At the foot of a quadcopter's leg, a strut meets a ground skid at right angles, and a pair of these parts, one from each side, joins them. Take the crossing of the two axes as datum. The skid is a 10 mm tube with a 2.8 mm hole through its middle, at the datum. The strut is a 16 mm tube with 1 mm walls; it ends 6.5 mm from the skid's axis and has a 3.1 mm hole in each side 19 mm from it. Both tubes' holes point toward the parts. The ground is 9 mm below the skid's axis. A skid end may catch with 10 N sideways, 125 mm from the datum. Dry grass and knocks are normal; 6,000 parts a year.

The catch at the skid's end twists the joint with 1.25 N m (10 × 125 mm), so both tubes need long seats and a positive lock.

Each part is a half shell moulded in PA6-GF30, symmetrical from left to right, so one mould makes both sides of the joint. The seat on the skid is 46 mm long, and the strut's reaches 29 mm up. Walls are 2 mm. The split face stands 0.3 mm back from the tubes' centre plane, so a pair leaves a 0.6 mm gap and its screws squeeze the tubes.

Two M2.5 screws sit in the corners between the tubes, 12.5 mm either side. A third passes through the skid's own hole and stops it from sliding or turning. A 2.9 mm peg in the strut seat, 1.5 mm long, goes through the tube's wall and fixes its height and angle. Rims stiffen the mouths.

The part in build123d (millimetres):

```python
"""Tee half. Two of these, face to face, squeeze the skid (along x) and the strut (along y)."""

from math import radians, tan
from build123d import *

EDGE_BREAK = 0.3
BASE = (Align.CENTER, Align.CENTER, Align.MIN)
SIDES = (1, -1)
M25_CLEAR = 2.8
TUBE_D = 16
ROD_D = 10
PEG_D = 2.9
PEG_L = 1.5
STRUT_FOOT = 6.5
TEE_L, TEE_H, TEE_WALL, TEE_GAP = 46, 29, 2, 0.3
TEE_SCREW, TEE_BOSS_D, TEE_BOSS_H, TEE_CROWN = (12.5, 9.5), 6.6, 4, 7.2
TEE_RIM_W, TEE_RIM_H, TEE_PEG_Y = 2.5, 0.8, 19


def rounded(points, radius):
    face = Face(Wire.make_polygon(points))
    face = face if face.normal_at().Z > 0 else Face(Wire.make_polygon(points[::-1]))
    return face.fillet_2d(radius, face.vertices()) if radius else face


TEE_SEATS = [(s * TEE_SCREW[0], TEE_SCREW[1], TEE_BOSS_H) for s in SIDES] + [(0, 0, TEE_CROWN)]


def seat_peg():
    """Hangs from the crown of a half bore whose axis is at z = 0."""
    with BuildPart() as peg:
        with Locations((0, 0, TUBE_D / 2 - PEG_L)):
            Cylinder(PEG_D / 2, PEG_L + 1, align=BASE)
        chamfer(peg.edges().sort_by(Axis.Z)[0], EDGE_BREAK)
    return peg.part


def half_barrel(start, end, d, axis=Axis.X):
    """The upper half of a clamp barrel along x, with drafted ends."""
    lean = d / 2 * tan(radians(1.5))
    with BuildPart() as barrel:
        with BuildSketch():
            add(rounded([(start, 0), (end, 0), (end - lean, d / 2), (start + lean, d / 2)], 0))
        revolve(axis=axis, revolution_arc=180)
    return barrel.part


def tee_hollow():
    with BuildPart() as hollow:
        Cylinder(ROD_D / 2, TEE_L, rotation=(0, 90, 0))
        with BuildSketch(Plane.XZ.offset(-STRUT_FOOT)):
            Circle(TUBE_D / 2)
        extrude(amount=STRUT_FOOT - TEE_H)
        with Locations((0, TEE_PEG_Y)):
            add(seat_peg(), mode=Mode.SUBTRACT)
    return hollow.part


x, y = TEE_SCREW
with BuildPart() as tee:
    add(half_barrel(1 - TEE_L / 2, TEE_L / 2 - 1, ROD_D + 2 * TEE_WALL))
    add(half_barrel(STRUT_FOOT - 2.5, TEE_H - 1, TUBE_D + 2 * TEE_WALL).rotate(Axis.Z, 90))
    rim = 2 * (TEE_WALL + TEE_RIM_H)
    add([half_barrel(TEE_L / 2 - TEE_RIM_W, TEE_L / 2, ROD_D + rim).rotate(Axis.Z, a) for a in (0, 180)])
    add(half_barrel(TEE_H - TEE_RIM_W, TEE_H, TUBE_D + rim).rotate(Axis.Z, 90))
    with BuildSketch():
        add(rounded([(x + 8, 3), (x + 8, 6), (8, y + 11), (-8, y + 11), (-x - 8, 6), (-x - 8, 3)], 1))
    extrude(amount=TEE_GAP + TEE_WALL)
    with BuildSketch():
        with Locations((0, y)):
            SlotCenterToCenter(2 * x, TEE_BOSS_D)
    extrude(amount=TEE_BOSS_H, taper=1)
    Cone(TEE_BOSS_D / 2 + 0.2, TEE_BOSS_D / 2, TEE_CROWN, align=BASE)
    add(tee_hollow(), mode=Mode.SUBTRACT)
    split(bisect_by=Plane.XY.offset(TEE_GAP))
    with Locations(*[p[:2] for p in TEE_SEATS]):
        Cylinder(M25_CLEAR / 2, TUBE_D, mode=Mode.SUBTRACT)
    with Locations(*TEE_SEATS):
        Cone(3, 3.1, 5, align=BASE, mode=Mode.SUBTRACT)

result = tee.part
```
